Design the screw for a hand-turned bench vise. Distances run outwards from the bench edge, with the vise shut.

The pad reaches from 0 to 44. It has a 24 mm socket open at 44, ending in a 118° conical seat with its point at 13.2. Two 6 mm pins cross the socket at 33, their centres 12 either side of the axis. The pad must stop turning when it meets the work, tilt 3° to tapered boards and come back with the screw.

The nut sits from 195 to 255 and will be threaded to suit, within a 46 mm body. Outside it a wooden hub takes a 24 mm shank, up to 35 deep, with a 10 mm cross pin 23 from the hub's inner face. The hub has to clear 255.

Opening 130 may take 20 turns at most, and the grip must hold when the hand lets go. Peak load is 45 Nm and 8.8 kN. The thread is greased, in a damp workshop. 1,500 a year.

Speed and holding pull against each other. A 10 mm lead opens 130 mm in 13 turns. On a 36 mm thread its angle is 5.9°, which holds down to a friction of 0.10. On 30 mm it would be 7.3° and could slip when greased. So the thread is Tr 36 × 10.

The screw is C45 steel, turned, threaded, cross-drilled and zinc-plated, 283 mm long. The thread is 204 long and still fills the nut at 130 open.

The tip is a 23.7 mm ball that thrusts in the conical seat, so the pad can tilt and stand still. Behind it a 17 mm neck passes between the two pins, and the ball's back pulls on them when the vise opens. At 8.8 kN the neck carries 39 MPa.

The 23.9 mm shank is 34 long with a 10 mm hole for the hub's pin. It starts 10 mm outside the nut, so the hub stays clear.

CAD program (CadQuery, mm):

```python
"""Shoulder screw. z runs outwards from its tip, which lies 16 mm from the bench edge with the vise shut."""

from math import cos, radians, sin, sqrt, tan
import cadquery as cq

BACK_RAIL_T, WELL_W = 20, 164
BOARD_W = 87
FRONT_W = 92
STRIP_W = 45
BLOCK = 195
SLAB_X = BACK_RAIL_T + WELL_W
MIDDLE_X = SLAB_X + BOARD_W
FRONT_X = MIDDLE_X + BOARD_W
STRIP_X = FRONT_X + FRONT_W
EDGE_X = STRIP_X + STRIP_W
ARM_X = EDGE_X + BLOCK
SEAT_PLAY = 0.1
THREAD_D, LEAD, FLANK = 36, 10, 15
ROOT_D = 25
ROOT_W = 3.4
BACKLASH = 0.4
HUB_BORE, SHANK_L, HUB_PIN_D, HUB_PIN_Z = 24, 34, 10, 23
CENTRE_DEPTH = 4  # 60 degree centre hole in the tip
SHANK_D = HUB_BORE - SEAT_PLAY
THREAD_EASE = (THREAD_D - SHANK_D) / 2
PAD_L = 44
TIP_D = 23.7
SOCKET_L = 28
BALL_Z = 11
NECK_D = 17
NECK = (13, 33)
BALL_FLAT_R = sqrt((TIP_D / 2) ** 2 - BALL_Z ** 2)
SHOULDER_THREAD = (45, 249)
TIP_X = EDGE_X + PAD_L - SOCKET_L
SHOULDER_PHASE = (ARM_X - TIP_X + LEAD / 2) % LEAD


def turned(*outline):
    return (
        cq.Workplane("XZ")
        .polyline([(d / 2, z) for d, z in outline])
        .close()
        .revolve(360, (0, 0, 0), (0, 1, 0))
    )


def cut_thread(body, root_d, mouth_d, root_w, phase, start, end):
    """One turn of the trapezoidal groove, taken away at each lead."""
    mouth_w = root_w + abs(mouth_d - root_d) * tan(radians(FLANK))
    groove = (
        cq.Workplane("XZ")
        .polyline([
            (root_d / 2, -root_w / 2),
            (mouth_d / 2, -mouth_w / 2),
            (mouth_d / 2, mouth_w / 2),
            (root_d / 2, root_w / 2),
        ])
        .close()
        .sweep(cq.Wire.makeHelix(LEAD, LEAD, root_d / 2), isFrenet=True)
        .val()
    )
    for turn in range(start // LEAD - 2, end // LEAD + 1):
        tool = groove.copy().moved(cq.Location((0, 0, phase + turn * LEAD)))
        body = body.cut(cq.Workplane(obj=tool), clean=False)
    return body


def threaded_length(start, end, tip_d):
    return turned((0, start), (tip_d, start), (THREAD_D, start + THREAD_EASE), (THREAD_D, end - THREAD_EASE), (SHANK_D, end), (0, end))


def hub_shank(z):
    """The hub's shank from z on, with its pin hole."""
    shank = turned((0, z), (SHANK_D, z), (SHANK_D, z + SHANK_L - 1), (SHANK_D - 2, z + SHANK_L), (0, z + SHANK_L))
    pin = (
        cq.Workplane("XZ")
        .center(0, z + HUB_PIN_Z)
        .circle(HUB_PIN_D / 2)
        .extrude(SHANK_D, both=True)
    )
    return shank.cut(pin)


start, end = SHOULDER_THREAD
tip_r = TIP_D / 2

# ball tip, with its neck and centre hole
tip = (
    cq.Workplane("XZ")
    .moveTo(0, CENTRE_DEPTH)
    .lineTo(CENTRE_DEPTH * tan(radians(30)), 0)
    .lineTo(BALL_FLAT_R, 0)
    .threePointArc(
        (tip_r * cos(radians(30)), BALL_Z - tip_r * sin(radians(30))),
        (tip_r, BALL_Z),
    )
    .lineTo(tip_r, NECK[0])
    .lineTo(NECK_D / 2, NECK[0])
    .lineTo(NECK_D / 2, NECK[1])
    .lineTo(tip_r, NECK[1])
    .lineTo(tip_r, start)
    .lineTo(0, start)
    .close()
    .revolve(360, (0, 0, 0), (0, 1, 0))
)

screw = (
    threaded_length(start, end, TIP_D)
    .union(tip)
    .union(hub_shank(end))
    .rotate((0, 0, 0), (0, 0, 1), 180)
)

result = cut_thread(screw, ROOT_D, THREAD_D + 1, ROOT_W + BACKLASH, SHOULDER_PHASE, start, end)
```
